- Presses one side of a fibre holder onto a shelf; two of them hold the holder.
- Datum: the shelf's face and the axis of an M3 threaded hole in it. The thread is 5 mm deep.
- Holder: its foot is 3 mm high, with its edge 4 mm from the hole's axis. Above the foot, the holder's body starts 7.5 mm from the axis.
- Fastener: M3 × 12 cap screw, with a 5.5 mm head.
- The holder slides along the shelf when it is set, so the clamp must let go with a part turn of the screw and stay on it.
- Static load from the screw only. Handled often, in a clean laboratory.
- 600 a year.

A round clamp needs no turning to the right side, so I make it a stepped bush on the screw. The lower part is 7 mm across and passes the holder's foot with 0.5 mm to spare. Above it a 10 mm flange reaches 1 mm over the foot, and still stays 2.5 mm off the holder's body.

The lower end stops 0.1 mm above the shelf, so the flange bears on the foot before the clamp can bottom. The flange is 3 mm thick with its top edge chamfered.

On top, a 7 mm collar lifts the screw head by 2.5 mm. The M3 × 12 screw then enters the shelf by 3.5 mm. Without the collar it would reach 6 mm, past the end of the 5 mm thread.

The clamp is turned from both ends in stainless 303, with a 3.4 mm bore. It needs no coating that handling could wear off.

The part in FreeCAD (millimetres):

```python
"""Tall toe clamp."""

import FreeCAD as App
import Part
from FreeCAD import Vector

CLEAR = {1.6: 1.8, 2: 2.4, 2.5: 2.9, 3: 3.4, 4: 4.5}
FOOT_H = 3
TOE_FOOT_D = 7
TALL_TOE = (10, 3, 2.5)


def half_section(outside, inside=()):
    """The face that is revolved into a turned piece. A bore that stops short of an end is blind."""
    (_, low), (_, high) = outside[0], outside[-1]
    bore = list(inside) or [(0, low), (0, high)]
    if bore[0][1] > low:
        bore = [(0, low), (0, bore[0][1])] + bore
    if bore[-1][1] < high:
        bore += [(0, bore[-1][1]), (0, high)]
    points = [Vector(d / 2, 0, z) for d, z in list(outside) + bore[::-1]]
    return Part.Face(Part.makePolygon(points + points[:1]))


def plain(d, low, high):
    return [(d, low), (d, high)]


def toe_outline(d, thickness, collar):
    top = FOOT_H + thickness
    toe = [(TOE_FOOT_D, 0.1), (TOE_FOOT_D, FOOT_H), (d, FOOT_H), (d, top - 0.5), (d - 1, top)]
    return toe + (plain(TOE_FOOT_D, top, top + collar) if collar else [])


toe = TALL_TOE

outline = toe_outline(*toe)
section = half_section(outline, plain(CLEAR[3], outline[0][1], outline[-1][1]))
clamp = section.revolve(Vector(0, 0, 0), Vector(0, 0, 1), 360)

result = clamp
Part.show(result)
```
